- Six of these connect a gear puller's yoke to its three jaws, one on each side of every jaw: 180,000 a year.
- Datum: the pivot at the yoke. The jaw's pivot is 37.5 mm from it. Both pivots are plain 6.7 mm shanks, which end 0.6 mm short of the outer face under the nut.
- At each end the inner face rubs on a round pad 13 mm across. A 10 mm hexagon, bolt head or nut, nips the outer face, and this friction holds the jaw where it is set.
- The yoke's hub wall is 12.5 mm from the datum, and the link must swing past it.
- Tension: 6.2 kN in each link at worst.
- Damp, oily workshops; handled with bare hands.

This is a plain tension strap, so flat strip will do. At 15 mm wide, the round ends cover the 13 mm pads with 1 mm to spare all round, and their 7.5 mm radius swings 5 mm clear of the hub.

Across a 7 mm hole, 2.5 mm strip leaves 8 × 2.5 = 20 mm², and 6,200 / 20 = 310 MPa. Under the nut the shank bears on only 1.9 mm of the hole, with 6,200 / (6.7 × 1.9) = 490 MPa, enough to stretch soft C45 oval, so the links are hardened.

At this volume a compound die pierces both holes and blanks the outline in one stroke, which keeps the 37.5 mm pitch alike from link to link. The shape suits it: the holes are 2.8 thicknesses across, with 1.6 thicknesses of metal beside them.

Outer edges are rounded to 0.4 mm for the hands. Zinc plating, then baking, finishes them; the 0.3 mm of play swallows the coating.

The model, in CadQuery:

```python
"""Link. The origin is midway between the holes, on one face; the brief's datum, the yoke's pivot, is the hole at y = 18.75."""

import cadquery as cq

HOLE_D = 7
LINK_L, LINK_W, LINK_T, LINK_EDGE_R = 37.5, 15, 2.5, 0.4

link = (
    cq.Workplane("XY")
    .slot2D(LINK_L + LINK_W, LINK_W, 90)
    .extrude(LINK_T)
    .faces("|Z")
    .edges()
    .fillet(LINK_EDGE_R)
    .faces(">Z")
    .workplane(origin=(0, 0, LINK_T))
    .pushPoints([(0, -LINK_L / 2), (0, LINK_L / 2)])
    .hole(HOLE_D)
)

result = link
```
